A hand valve on a vacuum trap's service port admits nitrogen or a leak detector. This is its body. Heights are from the plane under the diaphragm's rim.

- Two ports on one line, quarter-inch face seal, 9/16-18 male, with beads on 7.85 mm. Their nuts, 22 mm over corners, reach 12 mm behind the bead tips.
- Diaphragm: 17.7 mm across, 0.15 mm thick, domed 0.45 mm upward inside a flat rim that starts at 16 mm.
- A button pushes its centre down to height 0 to shut: 400 N in use, 2100 N if the knob is forced.
- A bonnet with a 17.9 mm nose, 5.35 mm long, clamps the rim. Its M22 × 1 nut, at 25 N·m, reaches down to −3.5 mm.
- Only metal may meet the gas: ammonia, hydrogen chloride, 1e-6 mbar, 150 °C bake.
- The pump flange's edge is 32.5 mm from the port axis, on the side away from the bonnet.
- 200 a year.

The seat decides the rest. It is a raised land, 5.8 mm outside and 4 mm inside, so a forced knob presses it at 2100 / 13.9 = 150 MPa, just under the yield of 316L. The land lies in one plane with the ledge for the diaphragm's rim, so one lapping finishes both.

Round the land a groove 1.5 mm deep collects the gas. A 3 mm hole drops from it to one port, and the land's 4 mm hole drops to the other. All passages are straight drillings.

The ledge lies 4 mm down an 18 mm pocket that centres the bonnet. The bonnet's nose is 5.35 mm long, so the nut's pull goes into the rim and not the boss. That pull, 25 / (0.2 × 0.022) = 5.7 kN, puts less than 70 MPa in the boss's wall.

Each port stands 15.7 mm out of a 26 × 26 × 22 mm block, which leaves its nut 3.7 mm free. Ports and boss are turned from flat bar in soft jaws; the groove is milled.

The model, in OpenSCAD:

```openscad
// Valve body. The lapped seat lies in one plane with the ledge for the diaphragm.
// Here z = 0 is on the axis of the ports; the brief's height 0 is at z = SEAT_Z, 15 mm above it.

$fn = 96;
eps = 0.01;

EDGE = 0.5;
FS_THREAD = 14.29;
FS_BORE = 4.6;
FS_NOSE_D = 12.2;
FS_NOSE = 4.8;
FS_MALE = 15.7;
FS_RELIEF = 3;
BEAD_D = 7.85;
BEAD_H = 0.4;
BEAD_W = 2;
BLOCK_W = 26;
BLOCK_H = 22;
VALVE_TIP = BLOCK_W / 2 + FS_MALE;
BOSS_D = 22;
BOSS_TOP = 19;
BOSS_RELIEF_D = 20.6;
BOSS_RELIEF = 2;
POCKET_D = 18;
SEAT_Z = 15;
CAVITY_D = 16;
CAVITY = 1.5;
RISER_D = 3;
RISER_X = 5.9;
LAND_D = 5.8;
LAND_BORE = 4;
PASSAGES = [[1, VALVE_TIP + 1], [-1, VALVE_TIP - RISER_X + 1]];  // depths from each port

// The end of a face seal, the tip of its bead at z = 0.
module beaded_nose(diameter, length) {
    r = (pow(BEAD_W / 2, 2) + pow(BEAD_H, 2)) / (2 * BEAD_H);
    half = asin(BEAD_W / 2 / r);
    steps = 24;
    rotate_extrude()
        polygon(concat(
            [[0, -length], [diameter / 2, -length], [diameter / 2, -BEAD_H]],
            [for (i = [0 : steps])
                let (a = half * (1 - 2 * i / steps))
                [BEAD_D / 2 + r * sin(a), r * cos(a) - r]],
            [[0, -BEAD_H]]
        ));
}

// What a drill takes, down from z = 0.
module drilling(diameter, depth, point = 140) {
    rotate_extrude()
        polygon([
            [0, eps],
            [0, -depth - diameter / 2 / tan(point / 2)],
            [diameter / 2, -depth],
            [diameter / 2, eps]
        ]);
}

// A plain ring, up from z = 0; it cuts the groove round the land.
module make_ring(outside, bore, height) {
    difference() {
        cylinder(d = outside, h = height);
        translate([0, 0, -eps])
            cylinder(d = bore, h = height + 2 * eps);
    }
}

module boss() {
    bottom = BLOCK_H / 2 + BOSS_RELIEF;
    cylinder(d = BOSS_RELIEF_D, h = BOSS_TOP);
    rotate_extrude()
        polygon([
            [0, bottom],
            [BOSS_D / 2, bottom],
            [BOSS_D / 2, BOSS_TOP - EDGE],
            [BOSS_D / 2 - EDGE, BOSS_TOP],
            [0, BOSS_TOP]
        ]);
}

difference() {
    union() {
        cube([BLOCK_W, BLOCK_W, BLOCK_H], center = true);
        for (side = [1, -1])
            rotate([0, 90 * side, 0])
                translate([0, 0, VALVE_TIP]) {
                    beaded_nose(FS_NOSE_D, FS_MALE + eps);
                    translate([0, 0, FS_RELIEF - FS_MALE])
                        cylinder(d = FS_THREAD, h = FS_MALE - FS_NOSE - FS_RELIEF);
                }
        boss();
    }

    translate([0, 0, SEAT_Z])
        cylinder(d = POCKET_D, h = BOSS_TOP - SEAT_Z + eps);
    translate([0, 0, BOSS_TOP]) {
        drilling(LAND_BORE, BOSS_TOP);
        translate([-RISER_X, 0, 0])
            drilling(RISER_D, BOSS_TOP);
    }
    translate([0, 0, SEAT_Z - CAVITY])
        make_ring(CAVITY_D, LAND_D, CAVITY + eps);

    for (passage = PASSAGES)
        rotate([0, 90 * passage[0], 0])
            translate([0, 0, VALVE_TIP])
                drilling(FS_BORE, passage[1]);
}
```
